- Job: first moving link of a SCARA arm, between shoulder gear and elbow gear. 1,500 a year, dry halls.
- Datum: shoulder axis, foot plane z = 0; elbow axis 225 mm ahead.
- Shoulder gear, from below: ring Ø110 seats at z = 30.5; twelve M4 on Ø102.
- Under that ring, at the rear: a stop dog's foot, radii 43.5 to 59.5, ±22°, 8.5 thick.
- Elbow gear, from above: ring Ø90 seats at z = 43.5; twelve M3 on Ø84. Top plane z = 68.
- Elbow stop: a nose 9 wide, ±5°, at radius 52.5 reaches 10.5 below the top plane and swings ±146°; beyond that, 24° for a buffer.
- Both gears need grease space beyond.
- Zeroing, 75 behind the axes: shoulder, M8 gauge, head at z = 11.5; elbow, vee at z = 67.5.
- Setting tool: at the front of the foot plane and of the top plane, a slot 3 wide and 2.5 deep, in line with the neighbour's.
- Loads: 127 N m at the shoulder, 60 N m at the elbow; stop blows 12.5 and 11 kN.

Two precise gear seats 225 mm apart, one facing down and one up, suit a casting milled from both sides. From solid it would start as an 8.5 kg billet. At 1,500 a year a gravity die pays, in A356; temper T6 gives the gear screws a firm thread.

The outside is widest at the parting line, 31.5 above the foot, and drafts 1.5° each way; the elbow's barrel has 1.1° just above that line. Seats carry 1.5 mm of stock. Between the gears the link is open below: two pockets beside a 6 mm rib, under a 6 mm top. All shoulder screws enter from below, so the top stays closed and holds the grease.

The elbow's stop groove is 10 wide and 11 deep, which gives the nose 0.5 mm of play all round. It leaves only 2.5 mm of wall to the gear seat. That is a weak spot, and a stop test must prove it. The shoulder's stop needs a larger foot than the brief's. The gear seat would leave a foot to radius 59.5 only 4.5 x 8.5 mm of casting to push on: 12.5 kN x 52.5 / 57.25 = 11.5 kN, or 300 MPa, where A356-T6 yields at some 185. Outside the foot would stand only 1.7 mm of wall. So the recess reaches out to radius 65, and the dog's designer is asked for a foot to match, 65 instead of 59.5. Without the rounded corner, 7.5 x 8.5 mm of casting then bears: 12.5 kN x 52.5 / 58.75 = 11.2 kN, or 175 MPa, just under the yield. Round the recess the neck bulges, to radius 70 at the rear, which leaves at least 3.6 mm of wall. Lugs for the gauge and the vee are cast on and faced. The gauge's lug and the bulge lie below the parting line, so a slide in the die, drawn to the rear, forms their tops and the wall above them.

CAD program (build123d, mm):

```python
"""Inner link. Heights count from the floor, so the foot plane is at z = 173.5; the link points along -x. A1 is the shoulder, A2 the elbow."""

import functools
import math
from collections import namedtuple
from itertools import accumulate
from build123d import *

Holes = namedtuple("Holes", "d spots face depth kind")
PITCH = {3: 0.5, 4: 0.7, 5: 0.8, 6: 1.0, 8: 1.25}


def polar(radius, angle, x=0):
    return x + radius * math.cos(math.radians(angle)), radius * math.sin(math.radians(angle))


def circle_of(count, across, start=0, x=0):
    return [polar(across / 2, start + 360 * k / count, x) for k in range(count)]


def slope(degrees):
    return math.tan(math.radians(degrees))


LINK = 225
A1_RANGE = 132
A2_RANGE = 145
NECK = 62  # radius of both joint necks
STOCK = 1.5
DRAFT = 1.5
LEAD_IN = 0.5
AXIS = [(0, 0)]
Reducer = namedtuple("Reducer", "outside ring_circle screw pilot spline_circle wave height ring")
SIZE_25 = Reducer(110, 102, 4, 85, 77, 61.5, 34, 22)  # SHG-25-2SH pattern
SIZE_20 = Reducer(90, 84, 3, 70, 62, 49.5, 28, 19)  # SHG-20-2SH pattern
RING_SCREWS = 12
RING_START = 15
PILOT_DEPTH = 2.5
Stop = namedtuple("Stop", "range groove deep foot thick circle nose buffer")
A1_STOP = Stop(A1_RANGE, 13, 9, (43.5, 65), 8.5, SIZE_25.ring_circle, 6, (10, 8))
A2_STOP = Stop(A2_RANGE, 10, 11, (43, 58), 6, 106, 5, (8, 10))
STOP_RADIUS = 52.5
STOP_CORNER = 2.5
STOP_GAP, BUFFER_ANGLE, DOG_ANGLE = 1, 24, 22  # degrees; the last is half the dog's foot
DOG_BULGE = (112, 14)  # diameter, and place behind the A1 axis, of the round that thickens the neck about the A1 dog's recess


def ring_spots(size):
    return circle_of(RING_SCREWS, size.ring_circle, RING_START)


def groove_end(stop):
    """The angle from the joint's rear at which a stop's groove ends."""
    return stop.range + STOP_GAP + stop.nose + BUFFER_ANGLE


BASE_TOP = 172.5
SEAM_GAP = 1
GAUGE_R, LUG_WIDE, LUG_HIGH, LUG_END, POST_D, NOTCH = 75, 14, 10, 86, 13, 1.5
ZERO_SLOT = (3, 4, 2.5)  # wide, long, deep
A1_FACE = BASE_TOP - PILOT_DEPTH
A1_LUG_TOP = 185
LINK_FOOT, LINK_UNDER, LINK_PARTING, LINK_TOP, ELBOW_SEAM = BASE_TOP + SEAM_GAP, 191, 205, 231, 241.5
LINK_CROWN, LINK_HEEL, CHIN_START, CHIN_ANGLE = 24, 6, 18, 15  # upper and lower edge radius; the slope under the elbow
BARREL_LOW = [(LINK_UNDER - 1, 54, 54, 54, 2.15), (193, 58.5, 59, 58.5, 2.15), (198, 60.8, 61.8, 61.5, 2.15), (LINK_PARTING, 61.6, 62.5, 76, 2.15)]
BARREL_HIGH = [BARREL_LOW[-1], (220, 61.3, 62.2, 74, 2.12), (229, 61.1, 61.9, 69, 2.07), (235, 60.9, 61.7, 63.5, 2.04), (ELBOW_SEAM + STOCK, 60.6, 61.3, 61.3, 2)]
POCKET_HALF, POCKET_TOP, POCKET_ROUND, RIB = 53, 225, 14, 6  # under the link
A2_FACE = ELBOW_SEAM + SEAM_GAP + PILOT_DEPTH
A1_FLOOR, A2_FLOOR = A1_FACE + SIZE_25.height, A2_FACE - SIZE_20.height
A1_GREASE, A2_GREASE = (86, 224), (70, 202)  # diameter and floor of the grease rooms
A2_POST_TOP = 241
SPOT_FACE = Holes(12, [(GAUGE_R, 0)], 0, -STOCK, "flat")  # under a gauge cartridge's head
LINK_HOLES = {
    "A1 seat": Holes(SIZE_25.outside, AXIS, LINK_FOOT, A1_FLOOR - LINK_FOOT, "seat"),
    "A1 ring screws": Holes(4, ring_spots(SIZE_25), A1_FLOOR, 10, "blind"),
    "A2 seat": Holes(SIZE_20.outside, [(-LINK, 0)], ELBOW_SEAM, A2_FLOOR - ELBOW_SEAM, "seat"),
    "A2 ring screws": Holes(3, [(x - LINK, y) for x, y in ring_spots(SIZE_20)], A2_FLOOR, -7.5, "blind"),
    "gauge": Holes(8, [(GAUGE_R, 0)], A1_LUG_TOP, -LUG_HIGH, "tapped"),
}
UP = (Align.CENTER, Align.CENTER, Align.MIN)
CUT = Mode.SUBTRACT


def post(d, z0, z1, spots=AXIS, mode=Mode.ADD, draft=0):
    """Round posts, d across at z0; with draft they narrow toward z1 (widen, if it is negative)."""
    far = d - 2 * abs(z1 - z0) * slope(draft)
    with Locations(*[(x, y, min(z0, z1)) for x, y in spots]):
        if draft:
            Cone(*((d / 2, far / 2) if z0 < z1 else (far / 2, d / 2)), abs(z1 - z0), align=UP, mode=mode)
        else:
            Cylinder(d / 2, abs(z1 - z0), align=UP, mode=mode)


def block(x0, x1, y0, y1, z0, z1, mode=Mode.ADD):
    with Locations(((x0 + x1) / 2, (y0 + y1) / 2, (z0 + z1) / 2)):
        Box(abs(x1 - x0), abs(y1 - y0), abs(z1 - z0), mode=mode)


def turn(profile, mode=Mode.ADD):
    """Revolves (radius, height) corners about Z."""
    revolve(Face(Wire.make_polygon([(r, 0, z) for r, z in profile])), Axis.Z, mode=mode)


def drill(*groups):
    for d, spots, face, depth, kind in groups:
        way = math.copysign(1, depth)
        if kind == "blind":
            post(d - PITCH[d], face, face + depth + 3 * PITCH[d] * way, spots, CUT)
        if kind == "reamed" and d in PITCH:
            post(d - 0.2, face, face + depth + way, spots, CUT)
        if kind == "seat":
            post(d + 2 * LEAD_IN, face, face + 2 * LEAD_IN * way, spots, CUT, draft=45)
        post(d, face, face + depth, spots, CUT)


def pad(z, place, long, wide, corner):
    """A sketch of a rectangle with round corners, at a height and a place."""
    with BuildSketch(Plane.XY.offset(z), mode=Mode.PRIVATE) as sketch:
        with Locations(place):
            Rectangle(long, wide) if not corner else RectangleRounded(long, wide, corner) if corner < wide / 2 else SlotOverall(long, wide)
    return sketch.sketch


def even(rows, count, weights=(1, 0.6, 0, 0, 1, 0, 0, 0.5)):
    """Rows at even steps, on curves that pass through the given ones and never overshoot them."""
    steps = [math.hypot(*(w * (v - u) for w, u, v in zip(weights, a, b))) for a, b in zip(rows, rows[1:])]
    rates = [[(v - u) / h for u, v in zip(a, b)] for a, b, h in zip(rows, rows[1:], steps)]
    slopes = [rates[0], *([2 * p * q / (p + q) if p * q > 0 else 0 for p, q in zip(a, b)] for a, b in zip(rates, rates[1:])), rates[-1]]
    out = []
    for i in range(count):
        s, k = i * sum(steps) / (count - 1), 0
        while k < len(steps) - 1 and s > steps[k]:
            s, k = s - steps[k], k + 1
        t, h = s / steps[k], steps[k]
        out.append([(1 + 2 * t) * (1 - t) ** 2 * a + t * (1 - t) ** 2 * h * p + t * t * (3 - 2 * t) * b + t * t * (t - 1) * h * q
                    for a, b, p, q in zip(rows[k], rows[k + 1], slopes[k], slopes[k + 1])])
    return out


def half_egg(z, ahead, across, behind, full):
    """Points on one side of the elbow barrel's plan."""
    turns = [k * math.pi / 12 for k in range(13)]
    swell = [1 + (2 ** (0.5 - 1 / full) - 1) * math.sin(2 * t) ** 2 * (t < math.pi / 2) for t in turns]
    return [Vector(-LINK - (ahead if t < math.pi / 2 else behind) * math.cos(t) * s, across * math.sin(t) * s, z) for t, s in zip(turns, swell)]


def lofted(rings, like):
    """A solid through rings of points and their mirror images."""
    run = [0, *accumulate((b - a).length for a, b in zip(like, like[1:]))]

    def outline(points):
        ways = [Vector(0, points[1].Y / run[1], 0), Vector(0, -points[-2].Y / (run[-1] - run[-2]), 0)]
        half = Edge.make_spline(points, ways, parameters=run, scale=False)
        return Wire([half, half.mirror(Plane.XZ)])

    return Solid.make_loft([outline(r) for r in rings])


def zero_slot(x, z, way):
    """One of the two slots at the front of a seam, which the setting tool lines up."""
    wide, long, deep = ZERO_SLOT
    extrude(pad(z, (x, 0), 2 * long, wide, wide / 2), deep * way, mode=CUT)


def gauge_notch(x, top):
    """The vee that a gauge cartridge's pin drops into."""
    extrude(Face(Wire.make_polygon([(x - POST_D * 0.6, y, z) for y, z in ((-NOTCH, top), (NOTCH, top), (0, top - NOTCH))])), POST_D * 1.2, dir=(1, 0, 0), mode=CUT)


def sector(inner, outer, half, corner, x=0, z=0):
    """A part of a ring that reaches an angle to each side of a joint's rear, with round corners."""
    arcs = [Edge.make_three_point_arc(*[(*polar(radius, angle, x), z) for angle in (-way * half, 0, way * half)]) for radius, way in ((outer, 1), (inner, -1))]
    face = Face(Wire([arcs[0], Edge.make_line(arcs[0] @ 1, arcs[1] @ 0), arcs[1], Edge.make_line(arcs[1] @ 1, arcs[0] @ 0)]))
    return face.fillet_2d(corner, face.vertices())


def stop_band(wide, half, corner, x=0, z=0):
    return sector(STOP_RADIUS - wide / 2, STOP_RADIUS + wide / 2, half, corner, x, z)


def stop_groove(stop, x=0, z=0):
    return stop_band(stop.groove, groove_end(stop), STOP_CORNER, x, z)


def dog_seat(stop, z=0, play=0):
    inner, outer = stop.foot
    return sector(inner + play, outer - play, DOG_ANGLE - math.degrees(play / outer), STOP_CORNER, z=z)


def lug(top):
    """The lug behind a joint that carries its gauge cartridge, with stock on top."""
    root = NECK - 6
    extrude(pad(top + STOCK, ((root + LUG_END) / 2, 0), LUG_END - root, LUG_WIDE, 4), -LUG_HIGH - STOCK, taper=2)


def link_section(bottom, heel=0):
    """Half of the link's section: widest at the parting, crowned above."""
    with BuildSketch(Plane.YZ, mode=Mode.PRIVATE) as half:
        low, high = (NECK - abs(z - LINK_PARTING) * slope(DRAFT) for z in (bottom, LINK_TOP))
        Polygon((0, bottom), (low, bottom), (NECK, LINK_PARTING), (high, LINK_TOP), (0, LINK_TOP), align=None)
        fillet(half.vertices().group_by(Axis.Y)[-1].sort_by(Axis.X)[-1], LINK_CROWN)
        if heel:
            fillet(half.vertices().group_by(Axis.Y)[0].sort_by(Axis.X)[-1], heel)
    return half.sketch


@functools.cache
def link_outside():
    like = half_egg(*BARREL_HIGH[-1])
    with BuildPart() as outside:
        extrude(link_section(LINK_UNDER, LINK_HEEL), LINK, dir=(-1, 0, 0))
        mirror(about=Plane.XZ)
        revolve(link_section(LINK_FOOT - STOCK), Axis.Z)
        for rows in (BARREL_LOW, BARREL_HIGH):
            add(lofted([half_egg(*row) for row in even(rows, 16, (1, 1, 1, 1))], like))
        block(-LINK - 90, -LINK + 90, -70, 70, LINK_UNDER - 5, LINK_UNDER, CUT)
        with Locations(Pos(-LINK - CHIN_START, 0, LINK_UNDER) * Rot(0, CHIN_ANGLE, 0)):
            block(-60, 0, -70, 70, -20, 0, CUT)
        post(POST_D, A2_POST_TOP + STOCK, LINK_TOP - 2, [(GAUGE_R - LINK, 0)], draft=-3)
        post(DOG_BULGE[0], A1_LUG_TOP + STOCK, LINK_FOOT - STOCK, [(DOG_BULGE[1], 0)], draft=DRAFT)
        lug(A1_LUG_TOP)
    return outside.part


@functools.cache
def link_rooms_below():
    """Cored from below: the A1 reducer's pocket with its grease room, and two pockets beside a rib."""
    with BuildPart() as rooms:
        with BuildSketch(Plane.YZ.offset(-LINK)) as section:
            wall = (POCKET_TOP - LINK_UNDER) * slope(2)
            Polygon((RIB / 2, LINK_UNDER - 1), (POCKET_HALF, LINK_UNDER - 1), (POCKET_HALF - wall, POCKET_TOP), (RIB / 2 + wall, POCKET_TOP), align=None)
            fillet(section.vertices().group_by(Axis.Y)[-1].sort_by(Axis.X)[-1], POCKET_ROUND)
            fillet(section.vertices().group_by(Axis.Y)[-1].sort_by(Axis.X)[0], 3)
        extrude(amount=LINK)
        post(2 * NECK + 1, LINK_UNDER - 2, LINK_TOP, mode=CUT, draft=-2)
        post(SIZE_20.outside + 14, LINK_UNDER - 2, LINK_TOP, [(-LINK, 0)], CUT, draft=-2)
        for x, way in ((-LINK + 30, -1), (-42, 1)):
            with Locations(Pos(x, 0, LINK_UNDER) * Rot(0, -2 * way, 0)):
                block(0, 50 * way, 0, NECK, -5, 45, CUT)
        mirror(about=Plane.XZ)
        post(SIZE_25.outside - 2 * STOCK, LINK_FOOT - STOCK - 1, A1_FLOOR - STOCK, draft=2)
        r, top = A1_GREASE[0] / 2, A1_GREASE[1]
        turn([(0, A1_FLOOR - 3), (r, A1_FLOOR - 3), (r - 1, top - 4), (r - 5, top), (0, top)])
    return rooms.part


@functools.cache
def link_room_above():
    """Cored from above: the A2 reducer's pocket and its grease room."""
    with BuildPart() as room:
        seat, r, floor = SIZE_20.outside / 2 - STOCK, A2_GREASE[0] / 2, A2_GREASE[1]
        turn([(0, floor), (r - 5, floor), (r - 1, floor + 4), (r, A2_FLOOR + STOCK), (seat - 1, A2_FLOOR + STOCK), (seat, ELBOW_SEAM + STOCK + 1), (0, ELBOW_SEAM + STOCK + 1)])
    return room.part.moved(Location((-LINK, 0, 0)))


with BuildPart() as link:
    add(link_outside())
    add([link_rooms_below(), link_room_above()], mode=CUT)
    post(2 * GAUGE_R, LINK_FOOT - 3, LINK_FOOT, mode=CUT)  # faces the neck and its bulge
    post(2 * NECK + 4, ELBOW_SEAM, ELBOW_SEAM + 3, [(-LINK, 0)], CUT)
    post(POST_D + 2, A2_POST_TOP, A2_POST_TOP + 3, [(GAUGE_R - LINK, 0)], CUT)
    post(SPOT_FACE.d, A1_LUG_TOP, A1_LUG_TOP + 3, SPOT_FACE.spots, CUT)
    gauge_notch(GAUGE_R - LINK, A2_POST_TOP)
    zero_slot(-NECK, LINK_FOOT, 1)
    zero_slot(-LINK - NECK, ELBOW_SEAM, -1)
    extrude(dog_seat(A1_STOP, LINK_FOOT), A1_STOP.thick, dir=(0, 0, 1), mode=CUT)
    extrude(stop_groove(A2_STOP, -LINK, ELBOW_SEAM), A2_STOP.deep, dir=(0, 0, -1), mode=CUT)
    drill(*LINK_HOLES.values())

result = link.part
```
